A robot carries a 32 kg milling spindle on a welded holder. The spindle can only be screwed on from its back, which faces the holder, so something must go between them. 500 a year.

Datum: the robot's last axis at (0, 0), seen from the front; the second figure is upward.

- Spindle back: from −76 to 66 across, −112 to 236 high; six M8 threads at −55 and 45 across, −70, 0 and 80 high.
- Holder: flat face; four M6 threads at 116 across, 22, 36, 96 and 110 high; four 11 mm holes for M10 screws from behind, at (±30, 132) and (±60, −95).
- Two 8 mm dowels at (−5, −95) and (−5, 115) must locate both spindle and holder.
- Cutting force: 530 N, and up to 1.1 kN in slow cuts, 362 mm below the axis.
- The spindle must come off and go back without being set up again.

The plate is screwed to the spindle first, and both then go onto the holder as one unit. It is mild steel, cut by laser, drilled, counterbored and blackened. Paint would spoil the fit between the two faces.

Its thickness is 12 mm. The six M8 button heads must sink below the face toward the holder, which takes 5 mm and leaves 7 mm under each head. The same 12 mm gives the M10 screws from behind a thread of 1.2 diameters.

The plate measures 210 × 364 mm. It covers the spindle's back and reaches out to 134 mm on one side, so the four M6 screws pass beside the spindle and can be driven from the front.

The dowels go right through into spindle and holder, 210 mm apart. Their holes are reamed together with the holder's, so the spindle returns to the same place. The screws only clamp.

The model, in CadQuery:

```python
"""Spindle plate."""

import cadquery as cq

CLEARANCE = {3: 3.4, 4: 4.5, 5: 5.5, 6: 6.6, 8: 9, 10: 11, 12: 13.5, 16: 17.5, 24: 25}
HEAD = {3: 5.5, 4: 7, 5: 8.5, 6: 10, 8: 13, 10: 16, 12: 18, 16: 24, 24: 36}  # ISO 4762


def grid(us, vs):
    return [(u, v) for u in us for v in vs]


FORK_BACK = 109
FORK = 19  # faced from 20 after welding
FORK_FACE = FORK_BACK + FORK
SPINDLE_BACK = FORK_FACE + 12
SPINDLE_AXIS = (215, -5)
FORK_THREADS = grid([116], (22, 36, 96, 110))
LOW_SCREWS = grid((-60, 60), [-95])
SPINDLE_PLATE_THREADS = grid((-30, 30), [132]) + LOW_SCREWS
SPINDLE_DOWELS = grid([SPINDLE_AXIS[1]], (-95, 115))  # through the spindle plate into spindle and fork plate
SPINDLE_THREADS = grid((-55, 45), (-70, 0, 80))

plate = (
    cq.Workplane("YZ", origin=(FORK_FACE, 0, 0))
    .moveTo((-76 + 134) / 2, (-114 + 250) / 2)
    .rect(134 + 76, 250 + 114)
    .extrude(SPINDLE_BACK - FORK_FACE)
    .edges("|X")
    .fillet(3)
)

# clearance, threaded and dowel holes, all through
plate = (
    plate.copyWorkplane(cq.Workplane("YZ", origin=(SPINDLE_BACK, 0, 0)))
    .pushPoints(FORK_THREADS)
    .hole(CLEARANCE[6])
    .pushPoints(SPINDLE_PLATE_THREADS)
    .hole(10)
    .pushPoints(SPINDLE_DOWELS)
    .hole(8)
)

# spindle screws, heads sunk into the face on the fork
result = (
    plate.copyWorkplane(cq.Workplane("ZY", origin=(FORK_FACE, 0, 0)))
    .pushPoints([(z, y) for y, z in SPINDLE_THREADS])
    .cboreHole(CLEARANCE[8], HEAD[8] + 2, 5)
)
```
